Design the pin on which a drone's arm folds by hand through 90°. Take the joint's middle plane as datum.

A tongue 14 mm wide sits in the middle, with a polymer bush of 6.02 mm bore. A cheek lies on each side, from 7.2 to 12.5 mm out, with a 6.2 mm hole. The pin must stay in place yet come out for service. When the arm is locked for flight, a round sleeve of 52.2 mm bore closes over the joint. The sleeve's axis runs square to the pin and 16.5 mm below it, and nothing may touch the bore.

The worst load comes in storage: someone leans on the upright arm with 50 N at 713 mm, against a stop only 5.3 mm from the pin. That makes 6.7 kN across the tongue. Rain reaches the joint. We build 360 a year.

Bending decides the material. Each cheek takes half of 6.7 kN, and the lever to the tongue's load is 2.65 + 0.2 + 3.5 = 6.35 mm. That gives 21 N m on a 5.97 mm shank, or about 1,020 MPa. Soft stainless would stay bent, so the pin is 420, turned, hardened to about 48 HRC and ground.

The ground shank is 5.97 mm, which leaves 0.05 mm in the bush. A relief 1 mm long and 5.5 mm across under the head lets the wheel run out.

The head is 9 mm across and only 1.5 mm thick. At the other end a 4 mm groove takes an E-clip just outside the cheek, so the pin comes out without damage. The pin is 29 mm long over all. Its farthest edge lies about 25 mm from the sleeve's axis, inside the 26.1 mm radius of the bore.

The model, in CadQuery:

```python
"""Hinge pin, along z from the underside of its head; the joint's middle plane is at z = 12.5."""

import cadquery as cq

HINGE_D = 6
CHEEKS_W = 25
CLIP_D = 4
CLIP_T = 0.7
PIN_SHANK, PIN_RELIEF_D, PIN_RELIEF_L = HINGE_D - 0.03, 5.5, 1  # the hinge pin is hardened and ground, with a relief under its head
HINGE_PIN = [(0, -1.5), (9, -1.5), (9, 0), (PIN_RELIEF_D, 0), (PIN_RELIEF_D, PIN_RELIEF_L), (PIN_SHANK, PIN_RELIEF_L), (PIN_SHANK, CHEEKS_W + 0.1), (CLIP_D, CHEEKS_W + 0.1), (CLIP_D, CHEEKS_W + CLIP_T + 0.15),
             (PIN_SHANK, CHEEKS_W + CLIP_T + 0.15), (PIN_SHANK, CHEEKS_W + 2.5), (0, CHEEKS_W + 2.5)]

pin = (
    cq.Workplane("XZ")
    .polyline([(d / 2, z) for d, z in HINGE_PIN])
    .close()
    .revolve(360, (0, 0), (0, 1))
    .faces("<Z").edges().chamfer(0.4)
    .faces(">Z").edges().chamfer(0.5)
)

result = pin
```
